This housing hangs a robot arm's swing joint from a shelf. Datum: the joint's axis, z up from the output face, in mm.

- Clamp ring, 62 across, z 0 to 5.
- Output bearing, 41 outside, 8 wide, from z 5; its split outer ring must be clamped.
- Gear ring, 60 h7, seated at z 41.9; motor unit, 60 across, on it up to z 100. Below the seat a 43.2 cup turns.
- Twelve M3 screws on a 54 circle, the first 15° from the x axis, run from clamp ring to motor unit.
- The shelf's top is at z 116, with a 68.4 bore and four M5 threads on an 80 circle, on the x and y axes.
- Motor leads leave upward on the −x side, from z 72.
- A 6 mm driver must pass the shelf at (44.3, −17), (−41.5, −23), (41.5, 23), (−44.3, 17).

Loads: 34 N m about the axis, 15 N m of tilt, 70 N down. Indoors, five a year.

Bearing, gear ring and motor must share one axis, so I turn the housing from a 6061-T6 billet. It drops through the shelf from above and hangs by a flange, 92 mm across and 6 mm thick. At 34 N m each of the four M5 screws sees 34 / 0.040 / 4 = 210 N sideways, which friction takes.

The outside is 68 mm, to pass the shelf's bore, and leaves a 4 mm wall round the 60 mm bore. The bearing's recess runs from z 5.1 to 13, only 7.9 deep, so the ring stands 0.1 mm proud and the clamp ring pinches it. It is pinched against a 2 mm lip above it; the arm's 70 N hang on the clamp ring and its screws. Above the lip, a 45 mm bore gives the cup 0.9 mm all round.

Twelve 3.4 mm holes let the long screws clamp the whole stack through the housing. A milled slot, 11 mm wide from z 72 to the top, cuts right through the 4 mm wall, and the leads rise in it. Four 8 mm notches in the flange's edge let the driver past.

CAD program (CadQuery, mm):

```python
"""Swing housing."""

import cadquery as cq

SWING = -86
M3_CLEAR, M5_CLEAR = 3.4, 5.5
CUP17_OD = 60  # circular spline outer diameter, h7
CUP17_W = 6.5  # circular spline width
CUP17_PCD = 54  # its bolt circle
CUP17_N = 12  # its screws, class 12.9; some makers drill 16 from size 17 up
CUP17_L = 32.5  # length over all
CUP17_PD = 43.18  # pitch diameter of the teeth
CUP17_P = 4.6  # how far the input hub stands above the circular spline
SHELF_T = 8
ARM_SHELF_Z = 108
SWING_D, SWING_FLANGE, SWING_PCD, SWING_SLOT, KEY_WAY = 68, (92, 6), 80, (11, 72), 8  # slot for the leads: width, floor
LINK_W = 100
FLANGE_SCREWS = (86, 40)
RING_T = 5
ROLLER_W = 8
ROLLER_OD = 41
WEB_T = 2
HUB_FLANGE = 7.5
RING_PINCH = 0.1
SCREW_TURN = 15
CAP_T = 3
EDGE = 0.3  # broken corners

SEAT = RING_T + ROLLER_W + HUB_FLANGE + CUP17_L - CUP17_W - CUP17_P  # the circular spline's seat
SWING_TOP = ARM_SHELF_Z + SHELF_T
SWING_END = SWING_TOP + SWING_FLANGE[1]

# radii and heights of the turned profile
body_r = SWING_D / 2
flange_r = SWING_FLANGE[0] / 2
ring_r, ring_z = (CUP17_OD + 2.2) / 2, RING_T + RING_PINCH
roller_r, roller_z = ROLLER_OD / 2, RING_T + ROLLER_W
web_r, web_z = (ROLLER_OD - 5) / 2, RING_T + ROLLER_W + WEB_T
room_r = (round(CUP17_PD) + 2) / 2
spline_r, spline_z = CUP17_OD / 2, LINK_W - CAP_T
mouth_r = (CUP17_OD + 2) / 2

profile = [
    # outside, upwards
    (body_r - EDGE, 0), (body_r, EDGE),
    (body_r, SWING_TOP),
    (flange_r - EDGE, SWING_TOP), (flange_r, SWING_TOP + EDGE),
    (flange_r, SWING_END - EDGE), (flange_r - EDGE, SWING_END),
    # inside, downwards
    (mouth_r + EDGE, SWING_END), (mouth_r, SWING_END - EDGE),
    (mouth_r, spline_z),
    (spline_r + EDGE, spline_z), (spline_r, spline_z - EDGE),
    (spline_r, SEAT),
    (room_r + EDGE, SEAT), (room_r, SEAT - EDGE),
    (room_r, web_z),
    (web_r + EDGE, web_z), (web_r, web_z - EDGE),
    (web_r, roller_z + EDGE), (web_r + EDGE, roller_z),
    (roller_r, roller_z),
    (roller_r, ring_z + EDGE), (roller_r + EDGE, ring_z),
    (ring_r, ring_z),
    (ring_r, EDGE), (ring_r + EDGE, 0),
]

housing = cq.Workplane("XZ").polyline(profile).close().revolve(360, (0, 0), (0, 1))

spline_screws = (
    cq.Workplane("XY", origin=(0, 0, ring_z))
    .polarArray(CUP17_PCD / 2, SCREW_TURN, 360, CUP17_N)
    .circle(M3_CLEAR / 2)
    .extrude(SEAT - ring_z)
)

swing_screws = (
    cq.Workplane("XY", origin=(0, 0, SWING_TOP))
    .polarArray(SWING_PCD / 2, 0, 360, 4)
    .circle(M5_CLEAR / 2)
    .extrude(SWING_FLANGE[1])
)

# the leads lie in it, and leave at the top
leads_x = SWING_SLOT[0] / 2 - SWING_D / 2 - 1.5
swing_leads = (
    cq.Workplane("XY", origin=(0, 0, SWING_SLOT[1]))
    .center(leads_x / 2, 0)
    .slot2D(abs(leads_x) + SWING_SLOT[0], SWING_SLOT[0])
    .extrude(SWING_END - SWING_SLOT[1])
)

# with the arm parked, a straight driver reaches through the shelf to the screws of the arm's own flange, under this housing
key_ways = (
    cq.Workplane("XY", origin=(0, 0, SWING_TOP))
    .transformed(rotate=(0, 0, SWING))
    .rarray(FLANGE_SCREWS[1], FLANGE_SCREWS[0], 2, 2)
    .circle(KEY_WAY / 2)
    .extrude(SWING_FLANGE[1])
)

result = housing.cut(spline_screws).cut(swing_screws).cut(swing_leads).cut(key_ways)
```
